A covered linear axis is sealed by a stainless foil 32 mm wide and 0.1 mm thick, which three of these rollers lift over the moving table and lay down again, at up to 500 mm/s and without lubrication; 180 are needed a year, all alike. They turn on fixed steel pins of 3 mm diameter between cheeks 33 mm apart. Heights count from the covers on which the foil lies: the middle pin is at 5.25 mm, in a pocket 9.5 mm long whose corners are rounded to 3.25 mm and stand 6 mm high, and must raise the foil by at least 8 mm, while the pins 45.5 mm to either side are at 3.85 mm and their rollers must clear the flat foil.

One diameter has to suit both heights. The middle roller needs a radius of at least 8 - 5.25 = 2.75 mm, and the outer ones less than 3.85 - 0.1 = 3.75 mm. I take 6.5 mm diameter: the foil rises to 8.5 mm, the outer rollers pass 0.5 mm above it where it lies flat, and the middle one has 1.5 mm on either side in its pocket.

At 500 mm/s that makes 500 / (π x 6.5) x 60, about 1470 rpm. Acetal runs dry on a steel pin and does not scratch the foil, so no bearing is needed. The bore is 3.1 mm, and the wall of 1.7 mm is thick enough to turn from rod.

The length is 31.5 mm. It supports almost the whole width of the foil and leaves the outer rollers 1.5 mm of end play between the cheeks. The middle one has less: sharp edges would meet the rounded corners of the pocket after 13.25 + √(3.25² - 1.75²) - 15.75 = 0.24 mm either way, and rub there. Both ends therefore have a chamfer of 1 mm. With it the middle roller moves 13.25 + √(3.25² - 0.75²) - 15.75 = 0.66 mm either way before a blunter edge touches, and 29.5 mm of its length still carry the foil.

CAD program (CadQuery, mm):

```python
"""X strip roller. z runs along its axis from one end, not up from the covers."""

import cadquery as cq

ROLLER_D = 6.5
ROLLER_BORE = 3.1
ROLLER_CHAMFER = 1  # clears the rounded corners of the middle roller's pocket
strip = 32
channel = strip + 1
length = channel - 1.5

result = (
    cq.Workplane("XY")
    .circle(ROLLER_D / 2)
    .extrude(length)
    .faces("|Z")
    .edges()
    .chamfer(ROLLER_CHAMFER)
    .faces(">Z")
    .workplane(origin=(0, 0, length))
    .hole(ROLLER_BORE)
)
```
